- Clamps the outer ring of a ball bearing into a motor's end shield, so that the shaft cannot move backward.
- All distances run backward from the bearing's rear face.
- Outer ring: 62 mm across, free to be pressed between 55 and 60 mm diameter. It stands 0.2 mm proud of the shield.
- Shield: four M4 threads on an 82 mm circle, 11 mm deep.
- Shaft collar turning inside: 39 mm.
- Winding parts begin at 8 mm, or 5.5 mm outside 97 mm diameter. The bore around is 103 mm.
- 500 N backward while pulleys are changed.
- Dry, up to 100 °C.
- Made 400 times a year.

A flat ring does this job, so it is laser cut from 3 mm S355 and zinc plated; nothing needs machining.

The 55 mm hole puts the plate on the outer ring's face from 55 to 60 mm and leaves 8 mm all round the turning collar. The bearing stands 0.2 mm proud, so the plate meets the ring before the shield and the screws really clamp it.

500 N shared by four M4 screws is 125 N each. The holes are 4.5 mm on 82 mm. An outside diameter of 96 mm leaves 4.75 mm of metal beyond them and passes inside the 103 mm bore. With 4 mm screw heads the whole takes 7 of the 8 mm before the winding.

The part in build123d (millimetres):

```python
"""Bearing retainer."""

from math import cos, radians, sin
from build123d import *

CLEARANCE = {3: 3.4, 4: 4.5, 6: 6.6}
INSERT_LIP_D = 55
RETAINER_D, RETAINER_T = 96, 3
RETAINER_M = 4
RETAINER_CIRCLE = 82


def polar(r, angle):
    return r * cos(radians(angle)), r * sin(radians(angle))


def spun(point, angle):
    """A point turned about the origin; a corner radius behind x and y is kept."""
    (c, s), (x, y, *rest) = polar(1, angle), point
    return (x * c - y * s, x * s + y * c, *rest)


def around(points, count, start=0):
    return [spun(p, start + 360 * k / count) for k in range(count) for p in points]


def on_circle(d, count, start=0):
    return around([(d / 2, 0)], count, start)


UP = (Align.CENTER, Align.CENTER, Align.MIN)
RETAINER_HOLES = on_circle(RETAINER_CIRCLE, 4)

with BuildPart() as retainer:
    Cylinder(RETAINER_D / 2, RETAINER_T, align=UP)
    Hole(INSERT_LIP_D / 2)
    with Locations(RETAINER_HOLES):
        Hole(CLEARANCE[RETAINER_M] / 2)

result = retainer.part
```
